- Closes the underside of a PCR cycler's lid, round the heater that comes down on the tubes.
- Datum, lid shut: deck surface at the block's centre; x right, y back, z up (mm).
- Heater: 126 x 84, 105 °C, moving between z 13 and 35.5.
- Tube tray: 127.8 x 85.5, 16 high, standing on the deck about the datum; the lid shuts over it.
- Steel frame above: clear opening 139 x 98, feet at z 12. M3 nuts at (-23, -60) and (12, -60); 3.4 holes at (±24, 61) and (±67.5, -61).
- Outer cover: lugs at z 14 over (±67.5, 61). Its front lip needs support at x ±60, y -73, z 4.
- A latch hook and a key pass through 11.5 x 8 at (-9.25, -57).
- The heater's carrier comes down to z 33.5, its middle (62 x 86) to 21.5.
- Deck 153 wide; hinge brackets begin at y 70.
- It lands on the deck when the lid shuts. Clamping force stays in the steel.
- 1,500 a year.

The liner stands a few millimetres from a 105 °C heater, so I mould it in flame-retardant PBT-GF30, which keeps its shape there; PC-ABS would soften. With the clamping force in the steel, creep matters little.

The pocket is a wall without a roof, so the heater can pass. Inside it is 132.5 x 91.5 mm at the top, 3.3 to 3.8 mm clear of the heater all round. The wall is 2 mm thick and ends at z 32, 1.5 mm under the carrier's arms.

The 2.5 mm floor lies 1.5 mm above the deck. Only a 2 mm wide bead round its edge lands, and it closes that gap to room air. Once the heater presses on the tubes, the lid rises by the latch's play and leaves about 0.3 mm open at the front.

Bosses reach up to the steel feet and the cover's lugs. The two front screws enter from below, their heads sunk well above the deck. The other six enter from above, into blind holes that leave 1.4 mm of floor, so no spill gets in. Two tabs reach 5 mm forward under the cover's lip.

The model, in CadQuery:

```python
"""Lid liner."""

from math import radians, tan
import cadquery as cq

SLOT_X, SLOT_L, SLOT_W = -9.25, 11.5, 5
LID_Z = 1.5
LID_WALL = 2.5
LINER_W, LINER_Y0, LINER_Y1, TAB_X, TAB_W = 152, -70.5, 68.5, 60, 13
POCKET_L, POCKET_W, POCKET_TOP = 133, 92, 32
STEEL = 2
FOOT_Z = 12
BRACKET_Y = 51
FOOT_TOP = FOOT_Z + STEEL
FRONT_SCREWS = [(-23, -60), (12, -60)]
REAR_SCREWS = [(-24, 61), (24, 61)]
LUGS = [(x, y) for x in (-67.5, 67.5) for y in (-61, 61)]
PIVOT_COLLAR = 1.3
END_PLAY = 0.2
HOOK_Y = -BRACKET_Y - STEEL - PIVOT_COLLAR - END_PLAY - STEEL / 2
UP = (True, True, False)


def lean(height, angle):
    return abs(height) * tan(radians(angle))


def rounded(length, width, r):
    return cq.Sketch().rect(length, width).vertices().fillet(r).reset()


def boss(d, root, end, draft=0.5):
    """A drafted round boss or hole along z, d across at its free end."""
    return (
        cq.Workplane("XZ")
        .polyline([(0, root), (d / 2 + lean(end - root, draft), root), (d / 2, end), (0, end)])
        .close()
        .revolve(360, (0, 0, 0), (0, 1, 0))
    )


def rib(length, width, root, end, r, draft=0.5):
    """A drafted rib or pocket along z, length x width at its free end."""
    more = lean(end - root, draft)
    return (
        cq.Workplane("XY", origin=(0, 0, root))
        .placeSketch(
            rounded(length + 2 * more, width + 2 * more, r + more),
            rounded(length, width, r).moved(cq.Location(cq.Vector(0, 0, end - root))),
        )
        .loft(ruled=True)
    )


def liner_room():
    room = rib(POCKET_L - 0.5, POCKET_W - 0.5, LID_Z, POCKET_TOP, r=3)
    for x, y in FRONT_SCREWS:
        room = room.union(boss(6.4, 0, FOOT_Z - 3).translate((x, y, 0)))
    return room


top, length = LID_Z + LID_WALL, LINER_Y1 - LINER_Y0
mid_y = (LINER_Y0 + LINER_Y1) / 2

liner = (
    cq.Workplane("XY", origin=(0, mid_y, LID_Z))
    .placeSketch(rounded(LINER_W, length, 5))
    .extrude(LID_WALL)
)
tabs = (
    cq.Workplane("XY", origin=(0, 0, LID_Z))
    .pushPoints([(-TAB_X, LINER_Y0), (TAB_X, LINER_Y0)])
    .rect(TAB_W, 10)
    .extrude(LID_WALL)
)
# the bead that lands on the deck
bead = (
    cq.Workplane("XY", origin=(0, mid_y, 0))
    .placeSketch(rounded(LINER_W, length, 5))
    .extrude(LID_Z)
    .cut(
        cq.Workplane("XY", origin=(0, mid_y, 0))
        .placeSketch(rounded(LINER_W - 4, length - 4, 3))
        .extrude(LID_Z)
    )
)
liner = liner.union(tabs).union(bead)
liner = liner.union(rib(POCKET_L + 3.5, POCKET_W + 3.5, top, POCKET_TOP, r=5))

for x, y in FRONT_SCREWS:
    liner = liner.union(boss(10, top, FOOT_Z).translate((x, y, 0)))
liner = liner.cut(cq.Workplane("XY").pushPoints(FRONT_SCREWS).circle(1.7).extrude(FOOT_Z))
liner = liner.cut(liner_room())

for x, y in LUGS + REAR_SCREWS:
    end = FOOT_TOP if (x, y) in LUGS and y > 0 else FOOT_Z
    liner = liner.union(boss(6.5, top, end).translate((x, y, 0)))
    liner = liner.cut(boss(2.2, FOOT_TOP, top - 1.1).translate((x, y, 0)))

# for the hook, and a key to the knob's set screw
liner = liner.cut(
    cq.Workplane("XY", origin=(SLOT_X, HOOK_Y - 1.5, LID_Z))
    .box(SLOT_L, SLOT_W + 3, LID_WALL, centered=UP)
)

result = liner
```
